- Holds a 5 mm cylindrical inductive switch in a gripper's housing, so that it can be changed without moving its neighbours.
- Datum: the switch's axis, upright in a 5.1 mm seat.
- Room: a pocket beside the switch, 16.2 mm wide and 4.2 mm high, open below and at the housing's end. Its inner wall is 1.8 mm from the axis, its open end 8.8 mm. The inner corners have a 2.2 mm radius.
- Threads in the inner wall: two M1.6, 4.5 mm each side of the axis, at half the pocket's height (2.1 mm from its roof), 3.2 mm deep.
- Screws: M1.6 x 6 cap screws, heads 3 mm wide and 1.6 mm high, turned from the housing's end.
- It must grip the switch against vibration and cable tugs, without crushing it.
- Nothing may stand out of the pocket.
- 6,000 a year.

A saddle pressed sideways holds a smooth round switch at any height and leaves no mark. The block is milled from 6061-T6, 16 x 6.7 x 4.1 mm. Pushed against the inner wall, it would end 0.3 mm inside the pocket's open end.

Its inner face has a hollow of 5 mm diameter. With the block against the pocket's inner wall, the hollow's axis would lie 0.2 mm past the switch's, so the saddle touches before the block reaches that wall. The wall limits the squeeze to 0.2 mm at most.

The length allows for the grip: the saddle meets the switch with the block still 0.15 to 0.2 mm off the inner wall, and the pocket is only 7 mm deep. A block 6.9 mm long would then stand 0.05 to 0.1 mm out; at 6.7 mm the outer face ends 0.1 to 0.15 mm inside.

The screw heads are the tight spot. A counterbore for a 3 mm head in a block 4.1 mm high would leave walls of about half a millimetre. Instead the heads lie in notches 4 mm wide, open above, below and to the outside. The flange under them is 3.4 mm, so a 6 mm screw has at least 2.4 mm of thread in the housing.

CAD program (CadQuery, mm):

```python
"""Sensor bracket.

The origin is the middle of the inner face; with the block against the pocket's wall, the switch's axis is at X = -1.8.
X runs toward the housing's end, Z along the switch. SENSOR_X and BRACKET_X are measured from the housing's middle.
"""

import cadquery as cq

SIDES = (-1, 1)
LENGTH = 65
CLAMP_HOLE_D = 1.9
SENSOR_X = 23.7
SENSOR_D = 5
SENSOR_PINCH = 0.2
BRACKET_X, BRACKET_WIDTH, BRACKET_HEIGHT, BRACKET_R, BRACKET_GAP = 25.5, 16, 4.2, 2.2, 0.1
BRACKET_LENGTH = LENGTH / 2 - BRACKET_X - SENSOR_PINCH - BRACKET_GAP  # it grips up to SENSOR_PINCH off the pocket's wall
BRACKET_SCREW_Y = 4.5
BRACKET_NOTCH, BRACKET_FLANGE = 4, 3.4  # the screws' heads lie in open notches: the bracket is too thin to wall a counterbore

bracket = (
    cq.Workplane("XY")
    .box(BRACKET_LENGTH, BRACKET_WIDTH, BRACKET_HEIGHT - BRACKET_GAP, centered=(False, True, True))
    .edges("|Z and <X")
    .fillet(BRACKET_R)
)

sensor = (
    cq.Workplane("XY")
    .center(SENSOR_X - SENSOR_PINCH - BRACKET_X, 0)
    .circle(SENSOR_D / 2)
    .extrude(BRACKET_HEIGHT / 2, both=True)
)

screw_holes = (
    cq.Workplane("YZ")
    .pushPoints([(j * BRACKET_SCREW_Y, 0) for j in SIDES])
    .circle(CLAMP_HOLE_D / 2)
    .extrude(BRACKET_LENGTH)
)

notches = (
    cq.Workplane("XY")
    .pushPoints([(BRACKET_LENGTH, j * BRACKET_SCREW_Y) for j in SIDES])
    .box(2 * (BRACKET_LENGTH - BRACKET_FLANGE), BRACKET_NOTCH, BRACKET_HEIGHT)
)

result = bracket.cut(sensor).cut(screw_holes).cut(notches)
```
